- Floating plate under a drone's tilting camera mount. It carries 8 kg, acting up to 39 mm ahead of the plate's centre and doubled in a hard landing.
- Datum: plate centre, y to the rear.
- Gel dampers at (±79, 0) and (0, ±94): neck 12 mm, groove 3 mm wide, flange 20 mm.
- Two pivot lugs stand on top, M3 from below at (±43.1, 6.5) and (±43.1, 19.5).
- A fork block 32 mm wide stands on top from y = -74 to -40, M3 at (±11, -59).
- Between its cheeks a 6 mm thick arc passes down through the plate, from y = -73.5 to -57.
- The deck lies 4.5 mm below.
- Loose cables and accessories get strapped to it.
- 40 a year.

The dampers' grooves settle the thickness at 3 mm, so this is a routed sheet of phenolic laminate with 12 mm holes that the gel necks fill.

Four supports in a diamond suggest a four-pointed star. Each point reaches 16 mm past its damper, enough to back the gel's 20 mm flange all round, and the sides curve inward to save weight. The front point works hardest. With the weight 39 mm ahead of centre it carries 160/4 + 160 x 39/188 = 73 N in a hard landing. At the fork block's front edge, 20 mm from the damper, some 30 mm of width remains beside the slot, which gives about 32 MPa.

The arc's slot is 10 mm wide. That leaves 2 mm on each side, and the arc doesn't float relative to this plate, so no more is needed. The 4 mm wide slots take straps. M3 holes are plain, since the lugs and block carry the threads.

The model, in CadQuery:

```python
"""Damped base."""

import cadquery as cq

PLATE = 3
M3_HOLE = 3.2
DAMPERS = [(79, 0), (0, 94), (-79, 0), (0, -94)]
GEL_NECK = 12
PIVOT_Y = 8.5
PIVOT_X = 48
LUG_T = 9.8
BASE_LUG_SCREWS = (-2, 11)  # along y from the pivot
BLOCK_SCREW = (11, -59)
BASE_WAY = 10
STAY_WAY_Y = (-74.5, -20)


def four(x, y):
    return [(x, y), (-x, y), (-x, -y), (x, -y)]


def mirrored_y(points):
    return points + [(p[0], -p[1], *p[2:]) for p in reversed(points)]


def mirrored_x(points):
    return points + [(-p[0], *p[1:]) for p in reversed(points)]


def stay_way(width):
    low, high = STAY_WAY_Y
    return (
        cq.Workplane("XY")
        .center(0, (low + high) / 2)
        .rect(width, high - low)
        .extrude(PLATE)
        .edges("|Z")
        .fillet(2)
    )


BASE_LUG_X = PIVOT_X - LUG_T / 2
BASE_SCREWS = [(side * BASE_LUG_X, PIVOT_Y + y) for side in (1, -1) for y in BASE_LUG_SCREWS] + [(side * BLOCK_SCREW[0], BLOCK_SCREW[1]) for side in (1, -1)]

side, end = DAMPERS[0][0] + 16, DAMPERS[1][1] + 16
quarter = [(14, end), (28, 30), (side, 13)]
corner_radii = [14, 62, 13]

base = cq.Workplane("XY").polyline(mirrored_x(mirrored_y(quarter))).close().extrude(PLATE)
for (x, y), radius in zip(quarter, corner_radii):
    base = (
        base.edges("|Z")
        .filter(lambda e: abs(abs(e.Center().x) - x) < 0.01 and abs(abs(e.Center().y) - y) < 0.01)
        .fillet(radius)
    )

base = (
    base.cut(stay_way(BASE_WAY))
    .faces(">Z")
    .workplane(origin=(0, 0, PLATE))
    .pushPoints(DAMPERS)
    .hole(GEL_NECK)
    .pushPoints(BASE_SCREWS)
    .hole(M3_HOLE)
    .pushPoints([(0, 66)])
    .slot2D(16, 7, 90)
    .cutThruAll()
    .pushPoints([(46, -10), (-46, -10)])  # strap slots
    .slot2D(22, 4)
    .cutThruAll()
    .pushPoints(four(18, 20) + [(30, -24), (-30, -24)])
    .slot2D(22, 4, 90)
    .cutThruAll()
)

result = base
```
